On each crankshaft of our joint reducer, a gap of 1 mm lies between an eccentric and the tapered bearing next to it. Something must fill that gap and keep the needle cage on the eccentric from wandering out.

From the shaft's axis: the journal is 12.01 in diameter, with a 0.5 fillet where it meets the eccentric. The eccentric is 20 in diameter and 0.9 off the axis. The bearing's inner ring is 20 across at its face. The needle cage's end ring runs round the eccentric, from 20.8 to 25.2 in diameter. Outside it is a disc with a 26 bore, chamfered by 0.3, which follows the eccentric; its face is only 0.05 from the gap, and it must not rub.

The bearing preload passes through the part, and the cage rubs on it lightly, in grease. There are four to a unit, so 20,000 a year.

A flat ring does both jobs. The outside diameter is the size to settle. At 23.5 it still overlaps the cage's end ring by 0.45 mm on the side where the eccentric is farthest away. The disc's chamfered bore comes as near as 12.4 mm to the shaft's axis, and the washer ends at 11.75, so it never runs over the disc's face.

The 13 mm bore leaves half a millimetre round the journal, just the width of the fillet. The washer can therefore lie flat against the eccentric, and the fillet keeps it close to centre.

A plain ring in these numbers is best stamped from C45 strip. It is hardened to 52 HRC against the rubbing cage, tumbled to take off the burr, and ground on both faces to 1 mm, because its thickness is part of the bearing stack.

The model, in build123d:

```python
"""Crank washer."""

from build123d import *

WASHER_T = 1
WASHER_D = 23.5
WASHER_BORE = 13
ON_FLOOR = (Align.CENTER, Align.CENTER, Align.MIN)
bore = WASHER_BORE
d = WASHER_D
thickness = WASHER_T

with BuildPart() as ring:
    Cylinder(d / 2, thickness, align=ON_FLOOR)
    Hole(bore / 2)

result = ring.part
```
